A stirring arm swings on a horizontal shaft whose bearing cartridge must be held at 45° to an upright steel plate, 9.5 mm thick. Design the piece that joins them.

Datum: the point where the shaft's axis leaves the plate's inner face. The cartridge's flange seats square to the axis, 50.8 mm further along it. The flange is 88 mm across and its 58 mm body points back through the plate. Four M6 screws on a 72 mm circle, at 45° to the horizontal, come from the flange's side.

The plate has an opening 64 mm high. It reaches 44 mm from the datum toward the flange's nearer side and 54 mm the other way. A deck lies 58 mm above the axis.

A jammed stirrer puts 171 N m on the cartridge about the vertical, and the drive reacts with 80 N m about the axis. Expect damp, warm air. We build 200 machines a year.

A block machined at 45° would be heavy and slow to make. One folded angle does the same: laser-cut 6.35 mm 304 with a single 90° bend. Both legs are 109.4 mm long and land on the plate at 45°, so leg, leg and plate close into a stiff triangle once welded. They touch about 63 and 83 mm from the datum, clear of the opening. Each square-cut end leaves an open wedge for the weld.

One leg stands square to the shaft and takes the flange. It has a 58.5 mm hole for the body and four tapped M6 holes. The jam pulls on two screws at a time: 171 N m / (50.9 mm x 2) = 1.7 kN each, and 6.35 mm gives each one a full diameter of thread.

The inside bend radius is 12 mm, so the outer face is flat from 46.6 mm off the axis, just beyond the flange's 44 mm radius. The bracket is 104 mm high, which leaves 6 mm under the deck.

The part in CadQuery (millimetres):

```python
"""Lift bracket. A folded angle that holds the lift cartridge at 45 degrees to the bearing plate.

The origin is on the shaft's axis, y runs along it toward the flange and z up; the brief's datum lies at y = 131.6.
"""

import math
import cadquery as cq

SHEET = 1.52
P6 = 6.35
P10 = 9.53
BEND_R = {P6: 12}
COLUMN_X = 672
COLUMN_IN = COLUMN_X + SHEET
LIFT = dict(nose=60, body=58, flange=(116 + P6, 134, 88), pcd=72)
ARM_AT = (590, 635, 1195)
BRACKET_S, BRACKET_BACK, BRACKET_HALF = LIFT["nose"] + LIFT["flange"][0] - P6, 65, 52

meet = (COLUMN_IN + P10 - ARM_AT[0]) * math.sqrt(2)
top = BRACKET_S + P6
right = BRACKET_S - meet
bottom = meet - BRACKET_BACK + P6

# Folded angle, with the bend's outside and inside radii
part = (
    cq.Workplane("XY")
    .polyline([
        (right, top),
        (-BRACKET_BACK, top),
        (-BRACKET_BACK, bottom),
        (-BRACKET_BACK + P6, bottom),
        (-BRACKET_BACK + P6, BRACKET_S),
        (right, BRACKET_S),
    ])
    .close()
    .extrude(BRACKET_HALF, both=True)
    .edges("|Z").edges(cq.selectors.NearestToPointSelector((-BRACKET_BACK, top, 0)))
    .fillet(BEND_R[P6] + P6)
    .edges("|Z").edges(cq.selectors.NearestToPointSelector((-BRACKET_BACK + P6, BRACKET_S, 0)))
    .fillet(BEND_R[P6])
)

# Cartridge bore and its four flange screws
bore = cq.Workplane("XZ", origin=(0, top, 0)).circle((LIFT["body"] + 0.5) / 2).extrude(P6)
screws = (
    cq.Workplane("XZ", origin=(0, top, 0))
    .polarArray(LIFT["pcd"] / 2, 45, 360, 4)
    .circle(6 / 2)
    .extrude(P6)
)

result = part.cut(bore).cut(screws)
```
